At the tip of each motor pod an ultrasonic sensor looks outward. We need the piece that holds it and keeps the pod's two plates apart there.

Datum: the motor's axis, midway between the plates; x points outward, mm. The plates' inner faces lie at z = ±16. Both are 2 thick, 60 wide and end at x = 51. M3 bolts run through both at x = 44.7, y = ±25.5.

The sensor is an upright board, 45 wide, 20 high and 1.6 thick. Two cans, 16 across and 12 long, stand on its front, 26 apart. A socket stands 6 out of its back. Its screw holes are at (y, z) = (20, −7.5) and (−20, 7.5). Shade the cans from above.

Keep between x = 30 and 70. The sensor weighs 9 g. Make 120 a year, for dry outdoor use.

One printed block does three jobs: spacer, sensor frame and visor. Nylon powder printing suits it, since the visor overhangs and 120 a year don't justify a mould. PA12 also takes tapping screws directly, in 1.7 mm pilots.

The block is 60 mm wide like the plates, 32 mm high to fill the gap, and 7.4 mm thick. That leaves 2 mm of plastic before and behind each 3.4 mm bolt hole.

A window of 32 x 24 mm passes the socket and the board's solder joints. The board is wider, so its ends rest on solid plastic where the screws sit.

The board's back lies at x = 48.4, which puts the cans' fronts at 62. The visor reaches 63 and so covers them. It is 2 mm thick at its tip, flush with the upper plate, and starts 0.4 mm clear of its edge.

No holes go through the visor. Even two of 2.5 mm at x = 55, y = ±15 would lie right over the cans and let the sun onto them.

The model, in OpenSCAD:

```openscad
// Sensor holder. Spaces the plates at the pod's tip; its visor runs on flush with the upper one.

$fn = 96;

GAP = 32;  // between the pod's two plates
CLEAR = 3.4;  // M3 clearance holes
POD_T = 2;
POD_TIP = 51;
POD_W = 60;
HOLDER_X = 44.7;
HOLDER_T = 7.4;
HOLDER_BOLT = 25.5;
VISOR_TIP = 63;
SENSOR_X = HOLDER_X + HOLDER_T / 2;
SENSOR_SCREWS = [[20, -7.5], [-20, 7.5]];
POD_BOLTS = [[HOLDER_X, HOLDER_BOLT], [HOLDER_X, -HOLDER_BOLT]];

back = HOLDER_X - HOLDER_T / 2;
eps = 0.01;

module rounded_rectangle(size, r) {
    offset(r = r)
        square([size[0] - 2 * r, size[1] - 2 * r], center = true);
}

module profile() {
    polygon([
        [back, -GAP / 2],
        [SENSOR_X, -GAP / 2],
        [SENSOR_X, 13],
        [POD_TIP + 2, GAP / 2 - 1],
        [VISOR_TIP, GAP / 2],
        [VISOR_TIP, GAP / 2 + POD_T],
        [POD_TIP + 0.4, GAP / 2 + POD_T],
        [POD_TIP + 0.4, GAP / 2],
        [back, GAP / 2]
    ]);
}

module sensor_cutout() {
    rounded_rectangle([32, 24], 3);
    for (p = SENSOR_SCREWS)
        translate(p)
            circle(d = 1.7);  // pilots of the tapping screws
}

module holder() {
    difference() {
        rotate([90, 0, 0])
            linear_extrude(height = POD_W, center = true)
                profile();

        translate([back - eps, 0, 0])
            rotate([90, 0, 90])
                linear_extrude(height = HOLDER_T + 2 * eps)
                    sensor_cutout();

        for (p = POD_BOLTS)
            translate(p)
                cylinder(d = CLEAR, h = 2 * GAP, center = true);
    }
}

holder();
```
